Design the wall that closes one end of an oil tank and turns both corners. Datum: the tank's long centre line and the line through the two corner centres, which lie 102 mm either side of it.

- Below and above are rims, 1220 apart. Both start at radius 130 about the corner centres; the lower is 5 thick.
- Each corner carries four upright flat ribs, 3 thick, at 18, 36, 54 and 72° from the tank's length. Each stands parallel to the corner's radius at that angle, 14 to the side nearer the middle of the end. Five more stand on the end.
- At 84° a hollow fin's 1.75 mm root sheet lies on a plane 131.6 from the corner centre. Its oil way is 8 wide and starts 11.75 from each rim. It must fill and vent.
- The side wall's thin sheet has its inner face 133 beyond the corner centre and ends 10 short of it.

Seams must be oil-tight at 0.3 bar, twice the relief valve's setting, plus 0.11 of oil head. Outdoors, painted; 1000 a year.

Ribs want flat seats, so I don't roll a true curve. Each corner is bent in flats at the ribs' angles, 18° apart, from one 3 mm S235 plate. The flats' inner faces touch radius 130. The bends between them, 33 in outer radius, stay inside 135, so these flats stand wholly on the lower rim.

The next flat, at 84°, is set to the fin's plane at 131.6. Past it the plate ends in a leg that reaches 18 beyond the corner centre, 8 behind the side wall's edge. Both thin sheets thus lap onto 3 mm plate, which takes a fillet weld more safely than a butt joint in thin strip.

Two slots behind each fin, 8 wide and 200 high, pass the oil. Their outer ends are level with the ends of the oil way, so no air stays at the top. The outline and slots are laser-cut flat before bending, along with rows of shallow round marks on the corner flats.

CAD program (CadQuery, mm):

```python
"""End panel. One plate closes the tank's end and both its corners; its 84° flats lie behind the hollow fins, here called fanned folds, and its legs behind the side panels' edges.

It is bent from plain plate, and its flat ribs are welded on"""

from math import cos, radians, sin
import cadquery as cq

CORNER_Y = 102
INSIDE_R = 130
WALL_H = 1220
WALL_T = 1.75
FIN_GAP = 8
FIN_RIM = 10
BACKING_T = 3
WALL_R, FOLD_R = INSIDE_R + BACKING_T, 131.6  # from the corner centres to the inside of the side panels and of the fanned folds
FOLD_FAN = 6
FACET_STEP = 18
FACETS = 4
FACET_HEADINGS = [(k + 1) * FACET_STEP for k in range(FACETS)]
END_LEG, END_BEND_R, OIL_SLOT_L = 18, 30, 200
OIL_SLOT_PITCH = WALL_H - 2 * (FIN_RIM + WALL_T) - OIL_SLOT_L
SPOT_D, SPOT_DEPTH, SPOTS, SPOT_PITCH = 8, 0.3, 10, 110


def polar(radius, angle):
    return radius * cos(radians(angle)), radius * sin(radians(angle))


def facet_corners(inset=0):
    """The bends of an end panel from its middle round the corner at +y, and last the edge of its leg."""
    faces = [(heading, WALL_R) for heading in (0, *FACET_HEADINGS)] + [(90 - FOLD_FAN, FOLD_R), (90, WALL_R)]
    corners = []
    for (heading, r), (next_heading, next_r) in zip(faces, faces[1:]):
        bend = radians(next_heading - heading)
        along = (next_r - inset - (r - inset) * cos(bend)) / sin(bend)
        at = cq.Vector(*polar(r - inset, heading)) + cq.Vector(*polar(along, heading + 90))
        corners.append((at.x, CORNER_Y + at.y))
    return [*corners, (-END_LEG, CORNER_Y + WALL_R - inset)]


def facet(heading, radius):
    """A workplane at mid height on a facet of the corner at +y, with its z into the tank."""
    out = cq.Vector(*polar(1, heading))
    origin = cq.Vector(0, CORNER_Y, WALL_H / 2) + out * radius
    return cq.Workplane(cq.Plane(origin, xDir=cq.Vector(*polar(1, heading + 90)), normal=out * -1))


def upright_at(corners):
    """A test for the upright edges that stand on the given corners."""
    return lambda edge: any((edge.Center() - cq.Vector(x, y, WALL_H / 2)).Length < 0.01 for x, y in corners)


(*outer, outer_end), (*inner, inner_end) = facet_corners(), facet_corners(BACKING_T)
section = [(WALL_R, 0), *outer, outer_end, inner_end, *reversed(inner), (INSIDE_R, 0)]

half = (
    cq.Workplane("XY")
    .polyline(section).close()
    .extrude(WALL_H)
    .edges("|Z").filter(upright_at(outer)).fillet(END_BEND_R + BACKING_T)
    .edges("|Z").filter(upright_at(inner)).fillet(END_BEND_R)
)

# the row of spot marks down each facet is engraved
for heading in FACET_HEADINGS:
    half = half.cut(
        facet(heading, WALL_R)
        .rarray(1, SPOT_PITCH, 1, SPOTS)
        .circle(SPOT_D / 2)
        .extrude(SPOT_DEPTH)
    )

# oil to and from the fanned fold
half = half.cut(
    facet(90 - FOLD_FAN, FOLD_R)
    .rarray(1, OIL_SLOT_PITCH, 1, 2)
    .rect(FIN_GAP, OIL_SLOT_L)
    .extrude(BACKING_T)
)

result = half.union(half.mirror("XZ"))
```
